A drone's landing leg is moved by two cranks side by side. One is driven by a servo; yours follows on the other side. Two per drone, 400 a year.

Datum: the crank's axis, and the plane of its inner face.

- 29 mm from the axis, a cross bar joins the cranks. Its end is 4.95 mm round, tapped M3, and reaches 1.5 mm past the datum plane. A link 3 mm thick turns on it just inside that plane.
- On the axis, a 4.95 mm sleeve comes through the housing's wall and ends 5 mm from the plane. An M3 screw through it reaches 4.2 mm further.
- The bearing's flange is 6.3 mm from the plane, the wall itself 6.8 mm, the bearing's outer end 9.8 mm. Screw heads are 1.65 mm high and must pass the wall.
- With the leg up, the crank rests on a bar whose face is 5.3 mm beyond the cross bar's centre.

It swings 151 degrees and carries 283 N along its length. A 2 mm key must reach the servo's screw along the axis.

I mill it from 7075 as a flat arm with a thicker hub.

The hub is 6 mm thick, which leaves 0.3 mm of play at the bearing's flange. It has an M3 thread right through and a 5 mm recess, 1 mm deep, that centres the sleeve. With the screw out, the 2 mm key passes through the thread to the servo's screw, so the housing needn't be opened.

The arm is only 3 mm thick. At the hub's full 6 mm, the cross bar's screw head would stand 7.65 mm from the inner face and hit the wall at 6.8. Now it clears by about 2 mm.

At the far end, a 5 mm recess 1.5 mm deep locates the cross bar, and a 3.2 mm hole takes its screw. The tip's radius is 5.3 mm, so it meets the stop. The bearing is too short to keep the crank from tilting, so the load passes through its middle, 8.05 mm from the inner face. That is 6.55 mm beside the arm's middle: 283 N x 6.55 mm over 16 mm³ is 116 MPa, and the push itself adds 9. 7075 bears that easily.

The part in build123d (millimetres):

```python
"""Idler crank. With its screw out, a 2 mm key reaches the servo's horn screw through the thread."""

import math
from build123d import *

def polar(radius, angle, about=(0, 0)):
    return about[0] + radius * math.cos(math.radians(angle)), about[1] + radius * math.sin(math.radians(angle))


def bearing(start, end):
    return math.degrees(math.atan2(end[1] - start[1], end[0] - start[0]))


CLEAR = {2: 2.2, 2.5: 2.7, 3: 3.2}
PIN_D = 5
SLEEVE_PILOT = 1
CRANK_L = 29
CRANK_HUB_R, CRANK_TIP_R, CRANK_LOBE_R, CRANK_T, CRANK_ARM_T = 6.5, 5.3, 3, 6, 3
KNEE_PILOT = 1.5
X, Y, Z = Vector(1, 0, 0), Vector(0, 1, 0), Vector(0, 0, 1)


def outline(*corners):
    """A face through corners (x, y) or (x, y, radius)."""
    with BuildSketch() as face:
        with BuildLine():
            Polyline(*[c[:2] for c in corners], close=True)
        make_face()
        for c in corners:
            if len(c) == 3:
                fillet(face.vertices().sort_by_distance((*c[:2], 0))[0], c[2])
    return face.sketch


def wrap(*circles):
    """A face drawn tight round circles (x, y, radius), given anticlockwise."""
    normals = [bearing(a, b) - math.degrees(math.acos((a[2] - b[2]) / math.dist(a[:2], b[:2]))) for a, b in zip(circles, circles[1:] + circles[:1])]
    with BuildSketch() as face:
        with BuildLine():
            for k, c in enumerate(circles):
                following, arc = circles[(k + 1) % len(circles)], (normals[k] - normals[k - 1]) % 360
                ThreePointArc(*[polar(c[2], normals[k - 1] + arc * t, c) for t in (0, 0.5, 1)])
                Line(polar(c[2], normals[k], c), polar(following[2], normals[k], following))
        make_face()
    return face.sketch


def panel(x0, x1, y0, y1, radius=0):
    return outline(*[(x, y, radius)[: 3 if radius else 2] for x, y in ((x0, y0), (x1, y0), (x1, y1), (x0, y1))])


def prism(sketch, axis, start, end, mode=Mode.ADD):
    """Extrudes a sketch along an axis. Its own x and y are y, z for X; x, z for Y; x, y for Z."""
    plane = {"X": Plane.YZ.offset(start), "Y": Plane.XZ.offset(-start), "Z": Plane.XY.offset(start)}[axis]
    extrude(plane * sketch, amount=end - start, dir={"X": X, "Y": Y, "Z": Z}[axis], mode=mode)


def block(x0, x1, y0, y1, z0, z1, mode=Mode.ADD):
    prism(panel(x0, x1, *sorted((y0, y1))), "Z", z0, z1, mode)


def turn(profile, at=(0, 0, 0), along=Z, mode=Mode.ADD):
    """Revolves a profile of (radius, height) about a line."""
    plane = Plane(at, z_dir=along)
    revolve(plane * (Plane.XZ * outline(*profile)), Axis(at, along), mode=mode)


def hole(at, along, d, depth, lead=0):
    mouth = [(d / 2 + lead, 0), (d / 2, lead)] if lead else [(d / 2, 0)]
    turn([(0, 0), *mouth, (d / 2, depth), (0, depth)], at, along, Mode.SUBTRACT)


def crank(*lobes):
    """z = 0 is the inner face, with a pilot for the cross bar. The tip meets the end bar with the leg up."""
    hub, step = (0, 0, CRANK_HUB_R), lobes[0][0] + CRANK_LOBE_R if lobes else CRANK_HUB_R
    with BuildSketch() as plan:
        add(wrap(hub, (CRANK_L, 0, CRANK_TIP_R)))
        if lobes:
            add(wrap(hub, *lobes))
            fillet([v for v in plan.vertices() if abs(v.X - step) < 0.01 and abs(v.Y) < CRANK_HUB_R], 2.1)
    with BuildPart() as piece:
        prism(plan.sketch, "Z", 0, CRANK_T)
        block(step, 2 * CRANK_L, -CRANK_L, CRANK_L, CRANK_ARM_T, CRANK_T, Mode.SUBTRACT)
        hole((CRANK_L, 0, 0), Z, CLEAR[3], CRANK_T)
        hole((CRANK_L, 0, 0), Z, PIN_D, KNEE_PILOT)
    return piece.part


with BuildPart() as piece:
    add(crank())
    hole((0, 0, CRANK_T), -Z, PIN_D, SLEEVE_PILOT)
    hole((0, 0, 0), Z, 3, CRANK_T)

result = piece.part
```
